- One of two upright guides for a lift that carries a rack of circuit boards.
- Runs in linear ball bushes of 20 mm bore, two on each shaft, 80 mm apart.
- Top: a plate with a 20 H7 seat 8 mm deep, and an M8 x 20 screw from above that passes 7 mm of plate.
- Bottom: a plate with a 20 H7 seat 10 mm deep. The plates' facing surfaces are 592 mm apart, and the lower one may end up 2 mm higher after assembly.
- Load: the bushes apply a tipping couple of 41 N m, with their middle anywhere from 141 to 506 mm above the lower plate.
- Dry, indoors, lightly greased. 400 a year.

Ball bushes need a hard, ground surface, so this is 20 mm hardened shafting cut to length, with its ground skin left untouched.

The length is 592 + 8 + 8 = 608 mm. It fills the upper seat and leaves 2 mm free at the bottom of the lower one, so a lower plate that sits high does not push the shaft against the top.

Only the upper end is tapped, M8 and 18 mm deep; the screw uses 13 mm. The lower end is held sideways by its seat and has to float, so it gets no thread.

Bending is worst with the lift at the top: 41 / 0.592 = 69 N at each end, times 0.466 m to the lower bush, is 32 N m. Over a section modulus of 785 mm³ that is 41 MPa, little for this steel. Chamfers of 0.5 mm lead the ends into seats and bushes.

CAD program (build123d, mm):

```python
"""Lift shaft."""

from build123d import *

UP = (0, 0, 1)
DOWN = (0, 0, -1)
STANDS, HANGS = (Align.CENTER, Align.CENTER, Align.MIN), (Align.CENTER, Align.CENTER, Align.MAX)
PITCH = {3: 0.5, 4: 0.7, 5: 0.8, 6: 1, 8: 1.25, 10: 1.5, 12: 1, 16: 2, 22: 1.5}  # M12 and M22 are fine threads
LEAD_IN = 0.5
PAN_Z, PAN_T = 80, 2  # floor clearance
FRAME_Z = PAN_Z + PAN_T
BEAM_T = 12
BEAM_TOP = FRAME_Z + BEAM_T
SHAFT_D = 20
LIFT_SEAT = 8
BALL_L = 590
LIFT_PLATE_T = 15
BASE_TOP = BEAM_TOP + LIFT_PLATE_T
SUPPORT_PILOT = 17
HEAD_TOP = BASE_TOP + BALL_L + SUPPORT_PILOT
HEAD_Z = HEAD_TOP - LIFT_PLATE_T


def mouths(points, out):
    return Locations(*[Plane(p, z_dir=out) for p in points])


def drilled(points, out, d, depth):
    """Holes from points on a face that looks toward out."""
    with mouths(points, out):
        Cylinder(d / 2, depth, align=HANGS, mode=Mode.SUBTRACT)


def tapped(points, out, d, depth):
    """Blind threads, with the tap drill two pitches deeper."""
    drilled(points, out, d, depth)
    drilled(points, out, round(d - PITCH[d], 1), depth + 2 * PITCH[d])


d = SHAFT_D
length = HEAD_Z - BASE_TOP + 2 * LIFT_SEAT
thread = 8
depth = 18
ends = 1

with BuildPart() as shaft:
    Cylinder(d / 2, length, align=STANDS)
    chamfer(shaft.edges().filter_by(GeomType.CIRCLE), LEAD_IN)
    for point, out in (((0, 0, length), UP), ((0, 0, 0), DOWN))[:ends]:
        tapped([point], out, thread, depth)

result = shaft.part
```
